- Job: the magnet body of a spring-applied holding brake. Six springs push an armature away from it; its coil pulls the armature back. 10,000 a year.
- Datum: the face towards the armature, z = 0; the rear face bears on a housing wall at z = 30.
- Housing: a 54.92 mm boss enters from the rear, 14 deep; room 113 across. Three M4 screws come from the rear on a 64.5 circle at 30°, 150° and 270°, reaching 8 in.
- Springs: 7.2 outside, 96 N each at 25.2 long, when the armature is 0.2 away.
- Coil on a bobbin: 74.4 bore, 94.5 outside, 24.5 long, 1150 turns, 0.5 A. Two 1.1 mm leads leave the coil outwards at 60°, then turn forward, 53 mm from the axis, and pass the armature.
- Three spacers on a 103.5 circle, at 30°, 150° and 270°, with 5.98 mm spigots 2 long, take 10 N m from the armature and another 10 N m from the fixed plate on their far ends, 20 N m in all. M4 screws through them clamp the brake.

The iron has to carry flux round the coil and give two pole rings, so the yoke is a cup with an annular pocket, 74 to 95 mm across and 25 deep. Pressed from plain iron powder and sintered, it gets that pocket in the press; bores and holes are machined afterwards.

The inner pole runs from the 55 mm bore to the pocket. It also houses the springs, in six holes of 7.5 mm, 25 deep, with 1 mm of iron on either side. At a 0.2 mm gap that gives the springs their 25.2 mm. About 1570 mm² of pole face remains there.

The rear threads lie on the same circle, between the springs. The outer ring, out to 112 mm, carries the spacers in 6 mm seats, 3 deep, which take the torque sideways so that the M4 screws only clamp.

A 6 mm slot through the rim at 60° lets the leads out. The magnet's pull is still to be tested.

CAD program (build123d, mm):

```python
"""Brake yoke."""

from build123d import *

PITCH = {2.5: 0.45, 3: 0.5, 4: 0.7, 5: 0.8}
REAR_BOSS_D = 55
BRAKE_D, YOKE_L, COIL_POCKET, COIL_POCKET_L = 112, 30, (74, 95), 25
BRAKE_PCD = 103.5
BRAKE_M = 4
PLATE_TAP = 10.5
YOKE_TAP = 9.2
BRAKE_SCREWS, LEAD_ANGLE = 30, 60  # angle of the first of three screws on each side; angle of the coil's leads
SPRINGS = 6
SPRING_PCD = 64.5
SPRING_POCKET_D, SPRING_POCKET_L = 7.5, 25
SPACER_SEAT_D = 6
SPACER_SEAT_L = 3
LEAD_SLOT_W = 6
EDGE = 0.5


def annulus(outside, bore, z=0):
    with BuildSketch(Plane.XY.offset(z)) as ring:
        Circle(outside / 2)
        Circle(bore / 2, mode=Mode.SUBTRACT)
    return ring.sketch


def drill_depth(m, thread):
    return thread + 1.6 * PITCH[m]


def tapped_hole(m, thread):
    """A blind hole, tapped so deep, at each open location."""
    CounterBoreHole((m - PITCH[m]) / 2, m / 2, thread, drill_depth(m, thread))


def coil_pocket():
    """The coil's room in the yoke, with the slot for its leads."""
    with BuildSketch() as pocket:
        add(annulus(COIL_POCKET[1], COIL_POCKET[0]))
        with PolarLocations(COIL_POCKET[1] / 2 - 1, 1, LEAD_ANGLE):
            Rectangle(BRAKE_D / 8, LEAD_SLOT_W, align=(Align.MIN, Align.CENTER))
    return pocket.sketch


with BuildPart() as yoke:
    extrude(annulus(BRAKE_D, REAR_BOSS_D), YOKE_L)
    chamfer(yoke.edges().filter_by(GeomType.CIRCLE).group_by(SortBy.RADIUS)[0], EDGE)
    extrude(coil_pocket(), COIL_POCKET_L, mode=Mode.SUBTRACT)
    with PolarLocations(SPRING_PCD / 2, SPRINGS):
        Hole(SPRING_POCKET_D / 2, SPRING_POCKET_L)
    with Locations(Plane.YX), PolarLocations(BRAKE_PCD / 2, 3, 90 - BRAKE_SCREWS):
        tapped_hole(BRAKE_M, PLATE_TAP)
        Hole(SPACER_SEAT_D / 2, SPACER_SEAT_L)
    with Locations(Plane.XY.offset(YOKE_L)), PolarLocations(SPRING_PCD / 2, 3, BRAKE_SCREWS):
        tapped_hole(BRAKE_M, YOKE_TAP)

result = yoke.part
```
